This is the flat backbone of a 245 g guarded quadcopter; it carries everything else. Datum: midway between the rotors, x left, y aft.

- Motors hang below at (±37.5, ±37.5), each on four M2 screws on a 9 mm circle. Seen from above, the circle is turned 13° anticlockwise from x at front left and rear right, and 13° clockwise at the others.
- Controller: M2 on a 20 × 20 mm square about the datum.
- Camera mount on top: M2 at (±12.5, −28.7), with two arms needing support to y = −36 at x = ±11.5 to ±14.8.
- Tail boards below: M2 at (±14.5, 21) and (0, 60). The transmitter, x ±12.5 and y 27.5 to 55.3, must be reachable from above.
- A 15 mm battery strap passes through at y = −11 and y = 16.5.
- Loads: 2.5 N lift per motor; 100 N at one motor in a fall.
- 2,000 a year, at low cost and mass.

The fall sets the thickness; 2.5 N of lift is slight beside it.

- **Material:** 2.5 mm 7075-T6 sheet. The front arms are 8.6 mm wide, so 100 N at 28 mm gives 2,800 / 9 ≈ 310 MPa, against a yield of about 500. At 2 mm it would be about 490.
- **Process:** every feature goes straight through, so one routing set-up does it all. Inside corners of 1.2 mm or more suit a small cutter.
- **Arms:** they run diagonally, straight to the motors, and meet at the waist in 20 mm curves that avoid a sharp notch.
- **Motor pads:** four lobes follow the turned screw circle, leaving about 1.5 mm of metal outside each hole.
- **Tail:** a 32 × 33 mm window bares the transmitter, between rails 2 mm wide. Further openings behind the nose and beside the tail save mass.
- **Strap:** two slots of 16 × 4.4 mm.

The model, in FreeCAD:

```python
"""Main plate."""

import math
import FreeCAD as App
import Part
from FreeCAD import Vector

ARM = 37.5                      # motor axes from the middle, both ways
PLATE_T = 2.5
M2_CLEAR = 2.2
MOTOR_PCD, PAD_TURN, PAD_HOLE = 9, 13, 4.6          # 4 x M2 on a 9 mm circle
PAD_CORNER, PAD_SIDE, PAD_LOBE, PAD_BLEND = 8.7, 5.4, 2.6, 3
STACK = 20                                          # 20 x 20 M2 board pattern
NOSE_SCREW, DECK_SCREW, TAIL_Y = (12.5, -28.7), (14.5, 21), 60
SLOT_L, SLOT_W, SLOT_Y = 16, 4.4, (-11, 16.5)
PLATE_EDGE = [(10, -30.5, 2), (11.5, -36, 1.2), (14.8, -36, 1.2), (16.6, -24.1, 3.4), (33.7, -41.2, 0), (39.8, -35.1, 0), (5, -0.3, 20),
              (40.1, 34.8, 0), (36, 42.4, 0), (28.5, 40.2, 14), (18, 44.2, 4), (18, 59, 2.5), (3.6, 59, 3), (0, 64, 2.6)]
TAIL_WINDOW, TAIL_WINDOW_Y, WINDOW_R = (32, 33), 40.5, 1.2
SIDE_WINDOW = [(18, 24.6, 2), (27.6, 34.2, 4), (24.6, 39.6, 5), (18, 42.4, 1.4)]
NOSE_WINDOW = [(0, -17.2, 26), (14.2, -21.6, 1.7), (14.2, -25, 1.2)]


def polar(r, angle):
    return r * math.cos(math.radians(angle)), r * math.sin(math.radians(angle))


def outline(corners):
    """A face from corners (x, y) or (x, y, radius)."""
    points, runs = [Vector(c[0], c[1], 0) for c in corners], []
    for k, corner in enumerate(corners):
        p, radius = points[k], corner[2] if len(corner) > 2 else 0
        if not radius:
            runs.append([p])
            continue
        a, b = (points[k - 1] - p).normalize(), (points[(k + 1) % len(points)] - p).normalize()
        half = a.getAngle(b) / 2
        reach = radius / math.tan(half)
        runs.append([p + a * reach, p + (a + b).normalize() * (radius / math.sin(half) - radius), p + b * reach])
    edges = []
    for run, following in zip(runs, runs[1:] + runs[:1]):
        if len(run) > 1:
            edges.append(Part.Arc(*run).toShape())
        if (run[-1] - following[0]).Length > 1e-6:
            edges.append(Part.LineSegment(run[-1], following[0]).toShape())
    return Part.Face(Part.Wire(edges))


def both_sides(half):
    """The corners of a half, and those of its mirror image."""
    return [*half, *((-x, *rest) for x, *rest in reversed(half) if x)]


def slot(y):
    """A face with round ends, lying along x."""
    r, h = SLOT_W / 2, (SLOT_L - SLOT_W) / 2
    return Part.Face(Part.Wire([
        Part.LineSegment(Vector(-h, y - r, 0), Vector(h, y - r, 0)).toShape(),
        Part.Arc(Vector(h, y - r, 0), Vector(h + r, y, 0), Vector(h, y + r, 0)).toShape(),
        Part.LineSegment(Vector(h, y + r, 0), Vector(-h, y + r, 0)).toShape(),
        Part.Arc(Vector(-h, y + r, 0), Vector(-h - r, y, 0), Vector(-h, y - r, 0)).toShape(),
    ]))


def sharp_corners(solid):
    """The upright edges at which a plate's rim kinks."""
    def way(face, point):
        return face.normalAt(*face.Surface.parameter(point))
    upright = [e for e in solid.Edges if e.BoundBox.ZLength > PLATE_T / 2]
    meeting = [(e, [f for f in solid.Faces if any(e.isSame(g) for g in f.Edges)]) for e in upright]
    return [e for e, (a, b) in meeting if way(a, e.CenterOfMass).cross(way(b, e.CenterOfMass)).Length > 0.02]


ROTORS = {"front left": (1, -1, 1), "front right": (-1, -1, -1),
          "rear right": (-1, 1, 1), "rear left": (1, 1, -1)}
MOTOR_AT = [(side * ARM, end * ARM) for side, end, hand in ROTORS.values()]
MOTOR_HOLES = [(side * ARM + x, end * ARM + y) for side, end, hand in ROTORS.values()
               for x, y in (polar(MOTOR_PCD / 2, hand * PAD_TURN + 90 * k) for k in range(4))]
STACK_HOLES = [(side * STACK / 2, end * STACK / 2) for side, end, hand in ROTORS.values()]
NOSE_HOLES = both_sides([NOSE_SCREW])
DECK_HOLES = both_sides([DECK_SCREW, (0, TAIL_Y)])

down = Vector(0, 0, -PLATE_T)
motor_pad = outline([(*polar(PAD_SIDE if k % 2 else PAD_CORNER, 45 * k), 6 if k % 2 else PAD_LOBE) for k in range(8)]).extrude(down)
pads = [motor_pad.rotated(Vector(0, 0, 0), Vector(0, 0, 1), hand * PAD_TURN).translated(Vector(side * ARM, end * ARM, 0))
        for side, end, hand in ROTORS.values()]
plate = outline(both_sides(PLATE_EDGE)).extrude(down).multiFuse(pads).removeSplitter()
plate = plate.makeFillet(PAD_BLEND, sharp_corners(plate))

w, h = TAIL_WINDOW[0] / 2, TAIL_WINDOW[1] / 2
windows = [outline([(x, TAIL_WINDOW_Y + y, WINDOW_R) for x, y in ((-w, -h), (w, -h), (w, h), (-w, h))])]
for side in (1, -1):
    windows.append(outline([(side * x, y, r) for x, y, r in SIDE_WINDOW]))
windows.append(outline(both_sides(NOSE_WINDOW)))
windows += [slot(y) for y in SLOT_Y]
plate = plate.cut([window.extrude(down) for window in windows])

holes = [Part.makeCylinder(PAD_HOLE / 2, PLATE_T + 2, Vector(x, y, -PLATE_T - 1)) for x, y in MOTOR_AT]
holes += [Part.makeCylinder(M2_CLEAR / 2, PLATE_T + 2, Vector(x, y, -PLATE_T - 1))
          for x, y in MOTOR_HOLES + STACK_HOLES + NOSE_HOLES + DECK_HOLES]

result = plate.cut(holes).removeSplitter()
Part.show(result)
```
